This disc is the main insulation inside a sealed, evacuated quartz drum. Measure from the inside of the drum's closed end.

The drum's bore is 171 mm, and a 12 mm radius joins it to the flat end. The disc goes in from the open mouth at 46 mm and should fill the closed end as fully as it can. A cap is then flame-welded onto the mouth, so keep all insulation at least 8 mm from the root of that weld.

A soft round pad, 150 mm across and 25 mm thick when free, sits between the disc and the cap's inner face at 54 mm. It should end up squeezed by 2 to 4 mm, and the disc must stop it from sliding sideways towards the weld.

The drum lies on its side in use. Expect 1,000 °C lasting and 1,100 °C for half an hour. The pad's squeeze is the only load. We build 200 drums a year, with one disc in each.

Prefired ceramic fibre board stands the heat and keeps its shape without a casing. It is routed dry from stock 35 mm thick, so neither face needs skimming and no mould is needed.

At 35 mm the disc ends 11 mm short of the weld. Its diameter is 169 mm, which leaves 1 mm a side for scatter in the bore and for growth when hot. The front edge is rounded to 12 mm to follow the drum's inside corner; a square edge would hold the disc off the end.

The back has a seat 149 mm across and 3 mm deep. The 150 mm pad is drawn in by 0.5 mm a side and gripped. Even with the disc lying 1 mm low in the bore, the pad stays 85.5 − 75 − 1 = 9.5 mm from the weld's root. The seat also sets the squeeze: 54 − 35 + 3 leaves the pad 22 mm of its free 25.

The model, in FreeCAD:

```python
"""Cold fibre disc. Fills the shell's shoulder. Its back, with the pad's seat, is z = 0; the rounded edge is on top."""

import FreeCAD as App
import Part
from FreeCAD import Vector

BODY_D = 185
WALL = 7
COVE_R = 12  # inside the shoulder
CAVITY_D = BODY_D - 2 * WALL
SIDE_GAP = 1  # for the scatter of the bore and the board's growth when hot
DISC_T = 35
DISC_D = CAVITY_D - 2 * SIDE_GAP
PAD_D = 150
PAD_BITE = 0.5  # how far the soft pad is drawn into its seat
SEAT_D = PAD_D - 2 * PAD_BITE  # grips the pad, so that it can't slip toward the seam
SEAT_DEPTH = 3

disc = Part.makeCylinder(DISC_D / 2, DISC_T)
top_edge = [e for e in disc.Edges if e.BoundBox.ZMin > DISC_T - 0.01]
disc = disc.makeFillet(COVE_R, top_edge)
disc = disc.cut(Part.makeCylinder(SEAT_D / 2, SEAT_DEPTH))

result = disc
Part.show(result)
```
